If the lift's limit switch fails, this stop catches a saddle that runs down the rails of a 203 mm wide column. Distances are from the column's face and centre line.

1. The rails lie 70 mm to each side. The solid ends of their guide blocks reach from 26.6 to 38.1 mm off the face.
2. Two rubber buffers, 12 mm across and 10 mm high with M4 studs 6 mm long, stand on the stop's top and meet those blocks.
3. The saddle plate passes in front, 39.1 mm off the face.
4. A proximity switch in that plate must see the stop before contact. It sits 78 mm from the centre line and 22 mm below the lower ends of the guide blocks, its tip is 38.8 mm off the face, and its range is 4 mm.
5. Worst push: 3.9 kN, from the drive's peak and the saddle's weight.
6. 240 pieces a year, for a welding shop.

One block does both jobs: it carries the buffers, and its front face is the switch's target. A bar 38.1 mm thick puts that face 0.7 mm from the switch tip and still clears the saddle plate by 1 mm. Rolled bar of this thickness may be 1 mm over, and the switch tip would then strike it. So the front face is checked after welding, and ground back wherever it stands more than 38.1 mm off the column. Cut as long as the column is wide, it covers both rails and the switch, which reaches it 12 mm before the buffers touch.

The buffers stand 30.1 mm off the column. Most of each then lands on solid guide block, and 2 mm of steel is left in front of it. Their M4 holes are 7.5 mm deep for the 6 mm studs.

The push of 3.9 kN at 30.1 mm makes 117 N m. Over the bar's height of 152.4 mm that is a couple of only 0.8 kN on the welds. It is S235 flat bar, sawn, drilled and tapped for the two studs, and then welded to the column. Once it is welded on, the column above stands in the drill's way.

The model, in build123d:

```python
"""Column stop. The saddle's lower stop. Its top is z = 0, and it lies on the column at y = 0."""

from build123d import *

X, Y, Z = Vector(1, 0, 0), Vector(0, 1, 0), Vector(0, 0, 1)
BASE, CUT = (Align.CENTER, Align.CENTER, Align.MIN), Mode.SUBTRACT


def frame(origin, z=Z, x=None):
    """A place: its origin, the way of its z axis and of its x axis."""
    return Plane(origin, x or (Y if abs(z.X) > 0.9 else X), z).location


def grid(xs, ys):
    return [(x, y) for x in xs for y in ys]


PAD_T = 9.1
BUFFER_H = 21
COLUMN_W = 203.2
LIFT_GAUGE = 140
COLUMN_STOP_H, COLUMN_STOP_T = 152.4, 38.1


def at(points, z):
    return [(x, y, z) for x, y in points]


def bosses(points, diameter, height, way=Z, mode=Mode.ADD):
    with Locations(*[frame(p, way) for p in points]):
        Cylinder(diameter / 2, height, align=BASE, mode=mode)


def holes(points, diameter, depth, face=Z):
    """Holes into the face that looks that way; a tapped hole has its thread's major diameter."""
    bosses(points, diameter, depth, -face, CUT)


with BuildPart() as stop:
    with BuildSketch():
        Rectangle(COLUMN_W, COLUMN_STOP_T, align=(Align.CENTER, Align.MAX))
    extrude(amount=-COLUMN_STOP_H)
    holes(at(grid((-LIFT_GAUGE / 2, LIFT_GAUGE / 2), (-PAD_T - BUFFER_H,)), 0), 4, 7.5)

result = stop.part
```
